- The last pinion in two of a robot's gear drives must mesh with only 0.02 mm of play, although the cast housings vary by more. This part holds a pinion shaft's bearing and lets the fitter set the centre distance.
- The bearing's outer ring is 52 mm in diameter and 15 mm wide.
- The housing's seat is 64 mm in diameter and 15 mm deep. Its centre lies 0.15 mm from the shaft's nominal axis, square to the line between the gears.
- Only the front face can be reached while setting.
- After setting, it must stay put for the robot's life.
- Load up to 20 kN across the bearing, reversing; in oil.
- Two to a shaft and four to a robot, 4,000 a year.

Setting by rotation needs no slots or screws, so the bore is ground 0.15 mm off the outside's centre. In the middle setting, that offset is square to the line between the gears. A turn either way brings them closer or apart by up to 0.15 mm, which changes the play by 2 × tan 20° × 0.15 = 0.11 mm.

The outside is 63.97 mm and turns freely in its seat; once set, retaining compound fills the 0.03 mm and locks it. The bore is 51.98 mm, for a light press fit on the bearing. The wall is about 6 mm, and 20 kN over 52 × 15 mm presses on it with 26 MPa.

Two 3 mm holes through the face take a pin spanner. The bush is turned from tempered 42CrMo4, which keeps its shape when the thin wall is ground.

CAD program (CadQuery, mm):

```python
"""Eccentric bush."""

import cadquery as cq

TIGHT = 0.02  # a bearing's housing is so much smaller than its outer ring

ECCENTRIC = 0.15
BUSH_SEAT = 64
# cylindrical roller bearing NJ205 C3
SHAFT_BEARING_OUTSIDE = 52
SHAFT_BEARING_WIDE = 15

# before its bore is ground off centre
bush = (
    cq.Workplane("XY")
    .circle((BUSH_SEAT - 0.03) / 2)
    .circle((SHAFT_BEARING_OUTSIDE - 0.5) / 2)
    .extrude(SHAFT_BEARING_WIDE)
    .edges("%CIRCLE")
    .chamfer(0.6)
)

bush = (
    bush.faces(">Z")
    .workplane(origin=(0, 0, 0))
    .pushPoints([(ECCENTRIC, 0)])
    .hole(SHAFT_BEARING_OUTSIDE - TIGHT)
)

# for the pin spanner
bush = (
    bush.faces(">Z")
    .workplane(origin=(0, 0, 0))
    .pushPoints([(0, 29), (0, -29)])
    .hole(3)
)

result = bush
```
